This part closes the rear of a polypropylene wiring box before concrete is poured round it; 200,000 are needed a year, pressed on without tools or fasteners, and they must insulate, keep out paste and bear 60 kPa at up to 80 °C. Measured from the box's axis, the opening reaches 32.3 mm on the left and 28.9 mm on the other sides, where 27 mm wide bays reach 32.3 mm, and its corners are notched in to 25.1 mm; those three sides have 0.7 mm deep grooves in faces at 33.8 mm, with locking walls 2.65 mm before the rear edge, and the left wall, at 33.6 mm, has a 5.6 mm wide, 0.7 mm high catch 4.1 mm before it. Neighbouring boxes start at 35.5 mm, four 5 mm rods pass on a 59.6 mm square, and a 24.6 to 25.0 mm conduit must be able to enter centrally, within 10 mm inside and 6 mm behind the rear edge.

Pressure decides the shape. A plain 1.3 mm plate over 58 mm would see about 0.3 × 0.06 × 58² / 1.3² = 36 MPa, above PP's yield, so twenty 1.2 mm ribs run from a central cup to the spigot, 8 mm deep falling to 3 mm. They stand inside, because only 6 mm is free behind.

The cup is the conduit entry: a 25.3 mm bore, 9.5 mm deep, with three toothed ribs and a cone down to 24.4 mm that closes on the conduit's end. Its floor breaks out along a 0.4 mm line.

A spigot 0.04 mm tight a side seals the opening. Three hooks and a loop catch by 0.6 mm on 12 degree faces, with 0.15 mm of play so that they drop in. PP insulates, takes the heat and springs. The lid is injection moulded in an open-and-shut tool; windows behind the hooks let the tool form them and the skirt bow out. The teeth in the bore are undercut by 0.25 mm, 2% of its radius, and are stripped off the core, which PP allows. Holes and open corners of 6 mm pass the rods.

The part in build123d (millimetres):

```python
"""Lid.

The origin is in the middle of the box's open front and y runs to the rear: the box's rear edge is at y = 74.
Left is -x, the side of the box's conduit socket; the other three sides, with the grooves, are the railed ones.
"""

from math import radians, tan
from build123d import *

DRAFT, RIB_DRAFT = 0.6, 1.5
LATCH_ANGLE, LATCH_PLAY = 12, 0.15  # each moulded catch has a self-locking slope, and room to spring in
LEAD_IN = 0.4
PITCH = 71  # box to box, DIN 49073
EDGE, RIGHT_EDGE = PITCH / 2, 35
REAR_Y = 74
TUBE = 33.6
ROOM, BAY, BAY_W, BAY_R, CORNER_WALL = 28.9, 32.3, 27, 1, 1.2  # wiring space, at the rear; its bays clear long device screws
FLUTE, FLUTE_R = 26.3, 3.5  # hollowed corners, at the rear
RAILED = {0: EDGE, 90: RIGHT_EDGE, 180: EDGE}  # flange edge of top, right and bottom
TEAR, TEAR_W, TEAR_INSET = 0.4, 0.8, 0.1  # a knockout's groove
POST_PITCH = 59.6
POST_FOOT_D = 11.2
DECK_W = 29.6
DECK_Z = 32.8
PANEL_Z = 33.8
GROOVES, GROOVE_W, GROOVE_PITCH, GROOVE_Y, GROOVE_Z = 9, 1.3, 2, 54.7, 33.1
CONE_L, CONE_H = 2, 0.45  # before each conduit stop, a conical seat that closes on the conduit's end
LID_T, LID_R, LID_ROD_HOLE, EAR_Z, DEPTH = 1.3, 5, 6, 27.4, 76.5
SKIRT_T, SKIRT_Y, APRON_H, APRON_W, APRON_ANGLE = 1, 68.5, 2, 59, 55
SPIGOT_T, SPIGOT_H, SPIGOT_GRIP = 1.1, 3.5, 0.04  # a tapered plug, tight at its root
HOOK_W, HOOK_L, HOOK_BITE, HOOK_SPAN = 8, 0.9, 0.6, 20
LOOP_W, LOOP_WINDOW, LOOP_Y, LOOP_BAR, LOOP_PLAY = 12, 6.4, 69.8, 2, 0.1  # latch on the socket's side
RIBS, RIB_T, RIB_H, RIB_END_H = 20, 1.2, 8, 3  # carry the wet concrete from the entry to the spigot
ENTRY_D, ENTRY_STOP_Y, ENTRY_FLOOR_D = 25.3, 67, 21
TEETH, TOOTH_W, TOOTH_D, TOOTH_Y, TOOTH_STEP = 3, 2, 24.2, 72.5, 0.25  # toothed ribs that grip it
SLOPE, LATCH_SLOPE = tan(radians(DRAFT)), tan(radians(LATCH_ANGLE))
HOOK_Y = GROOVE_Y + (GROOVES - 1) * GROOVE_PITCH + GROOVE_W / 2 - LATCH_PLAY
ABOVE, BELOW = (Align.CENTER, Align.MIN), (Align.CENTER, Align.MAX)
RIGHT_OF, LEFT_OF = (Align.MIN, Align.CENTER), (Align.MAX, Align.CENTER)


def across(y):
    """The plane at depth y, facing the front."""
    return Plane.XZ.offset(-y)


def drafted(amount, angle=DRAFT, mode=Mode.ADD):
    """Extrudes the last sketch with draft on its walls."""
    solids = []
    for prism in extrude(amount=amount, clean=False, mode=Mode.PRIVATE).solids():
        *walls, base, _ = prism.faces()
        solids.append(prism.draft(walls, -Plane(base), angle))
    add(solids, mode=mode)


def room_outline(inset=0):
    """The wiring space at its rear opening."""
    with BuildSketch() as outline:
        with Locations((ROOM, 0)):
            Rectangle(ROOM + BAY, 2 * ROOM, align=LEFT_OF)
        Rectangle(BAY_W, 2 * BAY)
        Rectangle(2 * BAY, BAY_W)
        ridge = 2 * (EDGE - FLUTE + CORNER_WALL)
        with GridLocations(PITCH, PITCH, 2, 2):
            RectangleRounded(ridge, ridge, FLUTE_R + CORNER_WALL, mode=Mode.SUBTRACT)
        if inset:
            offset(amount=-inset, kind=Kind.INTERSECTION)
        fillet([v for v in outline.vertices() if min(abs(v.X), abs(v.Y)) < DECK_W / 2], BAY_R)
    return outline.sketch


def hook_windows():
    """Slots through the lid behind its hooks, which let the skirt spring out."""
    with BuildPart() as windows:
        for angle, edge in RAILED.items():
            with BuildSketch(Rot(Y=angle) * across(REAR_Y + LID_T).location), Locations((0, edge - SKIRT_T)):
                Rectangle(HOOK_SPAN, edge - SKIRT_T - GROOVE_Z, align=BELOW)
            extrude(amount=LID_T)
    return windows.part


def loop_window():
    """The opening in the lid's loop, cut through the plate too so that the tool can form it and the box's moulding gate is cleared."""
    with BuildPart() as window:
        with BuildSketch(across(LOOP_Y)), Locations((-DECK_Z, 0)):
            Rectangle(EDGE - DECK_Z, LOOP_WINDOW, align=LEFT_OF)
        drafted(LOOP_Y - REAR_Y - LID_T, -DRAFT)
    return window.part


def lid_ribs():
    """Ribs that fall from the rear entry to the spigot."""
    r = ENTRY_D / 2 + LID_T / 2
    with BuildPart() as ribs:
        with BuildSketch(across(REAR_Y)), PolarLocations(r, RIBS, 180 / RIBS):
            Rectangle(BAY, RIB_T, align=RIGHT_OF)
        drafted(RIB_H)
        with BuildSketch(), Locations((0, REAR_Y)):
            Polygon((r, -RIB_H), (PITCH, -RIB_H), (PITCH, -RIB_END_H), (BAY, -RIB_END_H), align=None)
        revolve(axis=Axis.Y, mode=Mode.SUBTRACT)
        with BuildSketch(across(REAR_Y)):
            add(room_outline(SPIGOT_T / 2))
        extrude(amount=RIB_H, mode=Mode.INTERSECT)
    return ribs.part


def entry_bore():
    """The rear entry's bore with its toothed ribs, conical seat, stop and tear groove."""
    r, tear_r, skin_y = ENTRY_D / 2, ENTRY_FLOOR_D / 2, ENTRY_STOP_Y - LID_T + TEAR
    mouth, crest = r + (DEPTH - ENTRY_STOP_Y) * SLOPE, TOOTH_D / 2
    with BuildPart() as bore:
        with BuildSketch():
            Polygon((0, ENTRY_STOP_Y), (tear_r - 2 * TEAR_W, ENTRY_STOP_Y), (tear_r - TEAR_W, skin_y), (tear_r, skin_y),
                    (tear_r + TEAR_INSET, ENTRY_STOP_Y), (r - CONE_H, ENTRY_STOP_Y), (r, ENTRY_STOP_Y + CONE_L),
                    (mouth, DEPTH - LEAD_IN), (mouth + LEAD_IN / 2, DEPTH), (0, DEPTH), align=None)
        revolve(axis=Axis.Y)
        for tooth in range(TEETH):
            with BuildSketch(Rot(Y=90 + tooth * 360 / TEETH)):
                Polygon((crest + TOOTH_STEP, ENTRY_STOP_Y), (r + LEAD_IN, ENTRY_STOP_Y), (r + LEAD_IN, DEPTH),
                        (crest, TOOTH_Y), (crest + TOOTH_STEP, TOOTH_Y - TOOTH_STEP / 2), align=None)
            extrude(amount=TOOTH_W / 2, both=True, mode=Mode.SUBTRACT)
    return bore.part


with BuildPart() as lid:
    with BuildSketch(across(REAR_Y + LID_T)) as plate:
        with Locations((RIGHT_EDGE, 0)):
            Rectangle(RIGHT_EDGE + TUBE, PITCH, align=LEFT_OF)
        fillet(plate.vertices().group_by(Axis.X)[-1], LID_R)
    extrude(amount=LID_T)
    # skirt over the railed sides, deeper on the right
    with BuildSketch(across(REAR_Y)):
        add(plate.sketch_local)
        offset(amount=-SKIRT_T, mode=Mode.SUBTRACT)
        split(bisect_by=Plane.YZ.offset((LID_ROD_HOLE - POST_PITCH) / 2))
    drafted(REAR_Y - SKIRT_Y + APRON_H)
    with BuildSketch(Plane((0, SKIRT_Y, 0), x_dir=(0, 0, 1), z_dir=(1, 0, 0))):
        Rectangle(PITCH, 2 * APRON_H, align=ABOVE)
        Trapezoid(APRON_W, APRON_H, APRON_ANGLE, align=ABOVE, mode=Mode.SUBTRACT)
    extrude(amount=EDGE, both=True, mode=Mode.SUBTRACT)
    fillet(lid.edges().filter_by_position(Axis.Y, SKIRT_Y - 0.1, SKIRT_Y + 0.1).sort_by(Axis.X)[:2], 1)
    # ways for the support rods, open on the socket's side
    with BuildSketch(across(REAR_Y + LID_T)):
        with Locations(((LID_ROD_HOLE - POST_PITCH) / 2, POST_PITCH / 2), (-POST_PITCH / 2, EAR_Z)):
            Rectangle(POST_FOOT_D, POST_FOOT_D, align=(Align.MAX, Align.MIN))
        mirror(about=Plane.XZ)
        with GridLocations(POST_PITCH, POST_PITCH, 2, 2):
            Circle(LID_ROD_HOLE / 2)
    extrude(amount=LID_T, mode=Mode.SUBTRACT)
    # spigot, ribs and snap hooks
    with BuildSketch(across(REAR_Y)):
        add(room_outline(-SPIGOT_GRIP))
        add(room_outline(SPIGOT_T - SPIGOT_GRIP), mode=Mode.SUBTRACT)
    drafted(SPIGOT_H, RIB_DRAFT)
    chamfer(lid.faces(Select.LAST).sort_by(Axis.Y)[0].outer_wire().edges(), LEAD_IN)
    add(lid_ribs())
    for angle, edge in RAILED.items():
        root = edge - SKIRT_T / 2 - PANEL_Z
        run = HOOK_L * (root + HOOK_BITE) / HOOK_BITE
        with BuildSketch(Rot(Y=angle) * Plane.YZ.location):
            with Locations((HOOK_Y, PANEL_Z)):
                Polygon((-HOOK_BITE * LATCH_SLOPE, -HOOK_BITE), (root * LATCH_SLOPE, root), (-run, root), align=None)
            with Locations((SKIRT_Y, 0)):
                Rectangle(PITCH, PITCH, align=RIGHT_OF, mode=Mode.INTERSECT)
        extrude(amount=HOOK_W / 2, both=True)
    add(hook_windows(), mode=Mode.SUBTRACT)
    # loop on the socket's side
    with BuildSketch(across(LOOP_Y - LOOP_BAR)), Locations((-TUBE - LOOP_PLAY, 0)):
        Rectangle(SKIRT_T, LOOP_W, align=LEFT_OF)
    drafted(LOOP_Y - LOOP_BAR - REAR_Y - LID_T, -DRAFT)
    chamfer(lid.edges(Select.LAST).group_by(Axis.Y)[0].sort_by(Axis.X)[-1], LEAD_IN)
    with BuildSketch(across(REAR_Y + LID_T)), Locations((-TUBE, 0)):
        Rectangle(SKIRT_T, LOOP_W)
    extrude(amount=LID_T)
    add(loop_window(), mode=Mode.SUBTRACT)
    # rear entry: a deep cup, which keeps the lid's bending away from its knockout
    for end in (DEPTH, ENTRY_STOP_Y - LID_T):
        with BuildSketch(across(REAR_Y + LID_T)):
            Circle(ENTRY_D / 2 + LID_T)
        drafted(REAR_Y + LID_T - end)
    add(entry_bore(), mode=Mode.SUBTRACT)

result = lid.part
```
